- Guards a parked hydraulic gearbox at each end of a steel beam on a tracked rig, where gateposts and walls knock it.
- Datum: x forward from the beam's working axis, z up from its underside.
- The beam ends in two horizontal steel plates, 12 thick, at z = 0 to 12 and 71 to 83. Both end in one vertical plane, from x = −85 to +75.
- The gearbox stands on the beam: x = −113 to +47, z = 83 to 213. Its face is 1 mm inside that plane. It travels upward in use.
- Knock: 1 kN inward at the guard's top edge. The gearbox may be touched, not struck.
- Outdoors, muddy. 80 a year.

A flat plate welded across the beam's two ends does the job without a bracket, and leaves the gearbox free to rise behind it. I cut it by laser from 6 mm S355 and have it zinc plated with the beam. Its welds must lie between the beam's two plates: the gearbox stands only 1 mm from the guard, so a bead on top of the upper plate would keep it from coming down to the beam.

It runs from the beam's underside to z = 193, so it covers all but the top 20 mm of the gearbox. In x it reaches from −140 to +28, past the gearbox's rear edge but 19 mm short of its front one. The upper corners and the lower rear one are rounded at 6.

It stands 110 mm above the beam, held over 113 mm of the upper plate's end. A knock of 1 kN at the top bends it there with 110 Nm, or 162 MPa. The edge gives way by about 1 mm, then rests on the gearbox, so a harder knock is shared and doesn't fold the plate.

CAD program (build123d, mm):

```python
"""End plate. z is counted from the ground, so the beam's underside is at 412."""

from build123d import *

BEAM_LOW = 412
BEAM_TOP = 495
BEAM_END_BACK = 85
END_T = 6
SLIDER_H = 130


def outline(plane, points):
    """A closed outline; a point (x, y, r) is a rounded corner."""
    if sum(a[0] * b[1] - a[1] * b[0] for a, b in zip(points, points[1:] + points[:1])) < 0:
        points = points[::-1]
    with BuildSketch(plane) as sketch:
        Polygon(*[p[:2] for p in points], align=None)
        for x, y, r in (p for p in points if len(p) > 2):
            fillet(sketch.vertices().sort_by_distance((x, y, 0))[0], r)
    return sketch.sketch


top = BEAM_TOP + SLIDER_H - 20
with BuildPart() as plate:
    extrude(outline(Plane.XZ, [(-132, BEAM_LOW + 28, 6), (-BEAM_END_BACK - 10, BEAM_LOW), (10, BEAM_LOW), (28, BEAM_TOP), (28, top, 6), (-140, top, 6)]), END_T / 2, both=True)

result = plate.part
```
